- Fixes a 1.5 g camera under the canopy of a small quadcopter.
- Datum: midway between two screw bosses that face down at x = ±8.6; the nose is toward -y.
- Screws: 1.4 x 5 tapping, from below; they need 3 mm in the bosses.
- Lens face centred at y = -10.3, z = 3.7, looking forward and 30° up.
- Behind the lens face, along its axis: an 8 x 8 mm holder from 5.5 to 10 mm, then a board 11 wide, 14 high and 0.8 thick, with a 5 mm square chip on its back, centred 1 mm above the axis.
- Also on the board: parts 0.7 mm high on its front, along the upper and lower edges, and three 0.5 mm leads, 1.3 mm apart, soldered to its back 6 mm below the axis.
- Two hooks in the canopy stop the holder's upper front edge; this part must keep the holder against them.
- The canopy narrows toward the nose: at y = -8, z = -3.4 its inside is about 6.6 mm from the middle.
- The camera goes in from above, before the canopy is fitted.
- Worst load: a 20 N push on the lens.
- One a craft, 50,000 a year.

The camera must be held without play, yet drop in by hand, so the bracket is a slightly springy box of PP, injection moulded with 1 mm walls.

A push on the lens goes straight into a back wall behind the camera's board. A 5.6 mm notch in that wall clears the chip. It runs out through the wall's lower edge to let the leads pass too, since they stand out behind a board that lies flat on the wall. A notch that ended just below the chip would leave 3.2 mm of wall under it; there the leads would catch, and the camera wouldn't drop in with its leads on. Each half of the wall takes 10 N some 1.4 mm from its side wall, which bends its 7 x 1 mm section to 12 MPa; PP yields near 30. Since the camera looks 30° up, 20 N on the lens also pulls the bracket down with 10 N and, passing 2.2 mm below the bosses, pries at the ears. The ears are therefore 2 mm thick, with a gusset in front of each, and leave the screws their 3 mm of thread.

The floor lies under the holder. Two beads 0.15 mm high make it spring the holder up against the canopy's hooks. Behind them the floor is open, because the board hangs lower than the holder. Two jaws 7.9 mm apart pinch the 8 mm holder and centre it; their tops are bevelled to lead it in.

The part in build123d (millimetres):

```python
"""Camera bracket. The brief's datum lies at (0, -7, 27.6) here."""

import functools
import math
from build123d import *

DRAFT = 1.2
SLOPE = math.tan(math.radians(DRAFT))
SCREW_CLEAR = 1.6
POST_AT = 18.1
LENS_AT = (0, -17.3, 31.3)
CAMERA_TILT = 30
BOSS_AT = (8.6, -7)
BRACKET_Z = 27.6
BRACKET_T = 1.0
BRACKET_EAR_R, BRACKET_EAR_T = 2.2, 2.0
RIB_T = 0.7
HOLDER_W = 8
HOLDER_FROM = 5.5
SENSOR_AT = 10
SENSOR_W, SENSOR_H, SENSOR_T, CHIP_W = 11, 14, 0.8, 5
FLOOR_TO, NOTCH_FROM, BEAD_X, BEAD_H = SENSOR_AT - 0.9, -6, 2.2, 0.15  # of the bracket; the notch starts below the back wall
JAW_GAP, JAW_Y, JAW_FOOT = HOLDER_W - 0.1, -12.2, 23.2
CAMERA_PLANE = Plane(LENS_AT, (1, 0, 0), (0, -math.cos(math.radians(CAMERA_TILT)), math.sin(math.radians(CAMERA_TILT))))
DOWN = (Align.CENTER, Align.CENTER, Align.MAX)


def frustum(lower, z0, upper, z1):
    """The solid between two polygons at two heights."""
    return Solid.make_loft([Wire.make_polygon([(*p, z) for p in ring]) for ring, z in ((lower, z0), (upper, z1))], ruled=True)


def drafted_box(x0, x1, y0, y1, z0, z1):
    """A box of these sizes at its bottom, which widens upward by the draft."""
    ring = lambda g: [(x0 - g, y0 - g), (x1 + g, y0 - g), (x1 + g, y1 + g), (x0 - g, y1 + g)]
    return frustum(ring(0), z0, ring((z1 - z0) * SLOPE), z1)


def camera_point(depth, up):
    """(y, z) of a place behind the lens face."""
    p = CAMERA_PLANE.from_local_coords((0, up, -depth))
    return p.Y, p.Z


def prism(points, x0, x1):
    """The solid of a (y, z) outline between two values of x."""
    return Solid.extrude(Face(Wire.make_polygon([(x0, *p) for p in points])), (x1 - x0, 0, 0))


def camera_prism(depths, ups, half):
    """A box that is tilted with the camera."""
    return prism([camera_point(depths[i], ups[k]) for i, k in ((0, 0), (1, 0), (1, 1), (0, 1))], -half, half)


def bracket_walls(half):
    return drafted_box(-half, half, -POST_AT, 0, BRACKET_Z - 7, BRACKET_Z + 5)


BRACKET_IN, BRACKET_FLOOR, BACKSTOP = SENSOR_W / 2 + 0.1, -HOLDER_W / 2, SENSOR_AT + SENSOR_T


def bracket_room():
    """The room for the lens holder and the camera's board, with the notch for the chip and the leads on its back."""
    return (camera_prism((0, BACKSTOP), (BRACKET_FLOOR, SENSOR_H), SENSOR_W) & bracket_walls(BRACKET_IN)).fuse(camera_prism((SENSOR_AT, BACKSTOP + BRACKET_T), (NOTCH_FROM, HOLDER_W), CHIP_W / 2 + 0.3))


@functools.cache
def make_camera_bracket():
    """A tilted box. Its back wall takes a push on the lens, its floor springs the holder up into the canopy's hooks, and two jaws centre it"""
    (x, y), wall, bottom = BOSS_AT, BRACKET_IN + BRACKET_T, BRACKET_FLOOR - BRACKET_T
    with BuildPart() as part:
        add(camera_prism((HOLDER_FROM, BACKSTOP + BRACKET_T), (bottom, HOLDER_W / 2), SENSOR_W))
        add(bracket_walls(wall), mode=Mode.INTERSECT)
        add([bracket_room(), camera_prism((FLOOR_TO, BACKSTOP), (bottom - 1, 0), SENSOR_W) & bracket_walls(BRACKET_IN)], mode=Mode.SUBTRACT)
        split(bisect_by=Plane.XY.offset(BRACKET_Z), keep=Keep.BOTTOM)
        with BuildSketch(Plane(CAMERA_PLANE.from_local_coords((0, 0, -HOLDER_FROM)), (1, 0, 0), CAMERA_PLANE.z_dir)):  # two beads along the floor
            with Locations((-BEAD_X, BRACKET_FLOOR), (BEAD_X, BRACKET_FLOOR)):
                Polygon((-0.6, -0.1), (0.6, -0.1), (0.25, BEAD_H), (-0.25, BEAD_H), align=None)
        extrude(amount=HOLDER_FROM - FLOOR_TO)
        with BuildSketch(Plane.XZ.offset(-JAW_Y)):  # the jaws, with a lead-in at the top
            Polygon((JAW_GAP / 2, BRACKET_Z - 0.8), (JAW_GAP / 2 + 0.5, BRACKET_Z), (wall - 0.3, BRACKET_Z), (wall - 0.3, JAW_FOOT), (JAW_GAP / 2 - 0.03, JAW_FOOT), align=None)
            mirror(about=Plane.YZ)
        extrude(amount=RIB_T / 2, both=True)
        with BuildSketch(Plane.XY.offset(BRACKET_Z)):  # a gusset in front of each ear
            Polygon((wall - 0.4, JAW_Y - 0.6), (wall + 0.3, JAW_Y - 0.6), (x + 1.8, y - 1), (x, y + 1), (wall - 0.4, y + 1), align=None)
            mirror(about=Plane.YZ)
        extrude(amount=-BRACKET_T)
        with Locations((x, y, BRACKET_Z), (-x, y, BRACKET_Z)):
            Cylinder(BRACKET_EAR_R, BRACKET_EAR_T, align=DOWN)
            Cylinder(SCREW_CLEAR / 2, BRACKET_EAR_T, align=DOWN, mode=Mode.SUBTRACT)
        with Locations([(s * (wall + 0.1), camera_point(HOLDER_FROM, bottom)[0], BRACKET_Z) for s in (1, -1)]):  # the toe's corners clear the canopy's nose
            Box(0.9, 0.9, 12, rotation=(0, 0, 45), mode=Mode.SUBTRACT)
    return part.part


result = make_camera_bracket()
```
